This is the watertight outside of one hull of a small electric catamaran, below its deck. Two are needed a year, identical. Datum: hull centreline, stern end of the deck, underside of the keel.

- Deck: ASA, bonded on at 218 mm height, to the shell's edge and to strips 12 mm wide that are bonded inside it. It is 1,440 mm long and 240 mm wide, with a square stern, straight sides to 750 mm, then two arcs to a stem of 9 mm radius.
- Floor inside: flat, for a battery tray 82 mm wide centred at 395 mm.
- Thruster bracket under the keel: M6 bolts at 48 and 216 mm, and an 8.5 mm cable at 173 mm. Thrust is 40 N either way, 61 mm below the keel.
- Pad on the floor inside: 9 mm thick and 70 mm wide, bonded down from 24 to 240 mm. It holds closed nuts for both bolts, and a 25 mm tube round the cable's hole. The tube is open to the sea and leads the cable up to the deck.
- A fin with a flange 52 mm wide is bonded under the keel from 232 to 392 mm.
- Load: 18.5 kg afloat in sea water, with at least 100 mm of freeboard.
- Full sun, salt water, knocks on a slipway.

Two equal shells a year justify one simple plug and no mould. I form hot ASA sheet over a plug that lies keel up. ASA stands the sun and bonds to the deck without a difference in expansion. The wall is 3 mm on average. ASA shrinks by about 0.5% as it cools, which is 7 mm over the length, so the plug is made that much larger than the inside drawn here.

The section has to release from the plug, so it only widens upward: 120 mm at the keel, 226 mm at a chine 92 mm up, 240 mm at the deck. Above the chine that is 3.2° of flare. The stem rakes from 1,200 mm at the keel to 1,440 mm at the deck.

Up to the chine the hull displaces about 0.19 m² x 0.092 m = 17.5 litres. It therefore floats near the chine at 18.5 kg, with some 125 mm of freeboard.

The keel edges have a 6 mm radius outside, which leaves a flat about 113 mm wide for tray, bracket and fin. Three holes are drilled after forming: 6.6 mm for each bolt and 16 mm for the cable. The cable runs free in its hole: the bonded tube keeps the sea out of the hull there, and the closed nuts do so at the bolts.

The part in CadQuery (millimetres):

```python
"""Hull shell, keel down. y runs forward from the stern end of the deck; z = 0 lies 118 mm below the underside of the keel."""

import math
import cadquery as cq

CLEAR = {3: 3.4, 4: 4.5, 5: 5.5, 6: 6.6}  # clearance holes of the metric screws
SIDES = (-1, 1)
HULL_L = 1440
HULL_W = 240
DECK_Z, CHINE_Z = 340, 210
KEEL_Z = 118
SKIN = 3
DECK_T = 4
RIM_Z, BILGE_Z = DECK_Z - DECK_T, KEEL_Z + SKIN
SHOULDER_Y, STEM_R, QUARTER_R, KEEL_R = 750, 9, 10, 6
LINES = [(KEEL_Z, 60, 12, 1200), (CHINE_Z, 113, 7, 1335), (RIM_Z, HULL_W / 2, 0, HULL_L)]  # height, half breadth, transom, stem
DECK_BOND = 0.1
THRUSTER_Y = 150
LEAD_Z = -23
BRACKET_Y = 132
BRACKET_BOLT = 84
TRUNK_Y = THRUSTER_Y - LEAD_Z
TRUNK_MOUTH = 16


def waterline(z, half, transom, stem, inset=0):
    """The hull's outline at one height: square stern, straight sides, two arcs to a round stem."""
    nose, corner = STEM_R - inset, QUARTER_R - inset
    run = stem - nose - SHOULDER_Y
    radius = (run**2 + half**2 - nose**2) / (2 * (half - nose))
    turn, cut = math.asin(run / (radius - nose)), corner * (1 - math.sqrt(0.5))
    bow_x, bow_y = half - radius + radius * math.cos(turn / 2), SHOULDER_Y + radius * math.sin(turn / 2)
    nose_x, nose_y = nose * math.cos(turn), stem - nose + nose * math.sin(turn)
    return (
        cq.Workplane("XY", origin=(0, 0, z))
        .moveTo(corner - half, transom)
        .lineTo(half - corner, transom)
        .threePointArc((half - cut, transom + cut), (half, transom + corner))
        .lineTo(half, SHOULDER_Y)
        .threePointArc((bow_x, bow_y), (nose_x, nose_y))
        .threePointArc((0, stem), (-nose_x, nose_y))
        .threePointArc((-bow_x, bow_y), (-half, SHOULDER_Y))
        .lineTo(-half, transom + corner)
        .threePointArc((cut - half, transom + cut), (corner - half, transom))
        .close()
        .val()
    )


def hull_row(z, inset=0):
    """Half breadth, transom and stem at a height, moved in square to the panel by inset."""
    low, high = LINES[:2] if z < CHINE_Z else LINES[1:]
    slopes = [(b - a) / (high[0] - low[0]) for a, b in zip(low[1:], high[1:])]
    return [a + k * (z - low[0]) + way * inset * math.hypot(1, k) for a, k, way in zip(low[1:], slopes, (-1, 1, -1))]


def hull_room(top=RIM_Z + 2, radius=KEEL_R - SKIN):
    """The inside of the shell. Its plug has this shape, made larger by the shrinkage."""
    room = cq.Solid.makeLoft([waterline(z, *hull_row(z, SKIN), SKIN) for z in (BILGE_Z, CHINE_Z + 1, top)], True)
    return cq.Workplane(obj=room).edges("<Z").fillet(radius)


KEEL_HOLES = [*((BRACKET_Y + s * BRACKET_BOLT, CLEAR[6]) for s in SIDES), (TRUNK_Y, TRUNK_MOUTH)]

hull = cq.Solid.makeLoft([waterline(z, *hull_row(z)) for z in (KEEL_Z, CHINE_Z, RIM_Z - DECK_BOND)], True)
shell = cq.Workplane(obj=hull).edges("<Z").fillet(KEEL_R).cut(hull_room())
for y, d in KEEL_HOLES:
    shell = shell.cut(cq.Workplane("XY", origin=(0, y, KEEL_Z - 1)).circle(d / 2).extrude(SKIN + 2))

result = shell
```
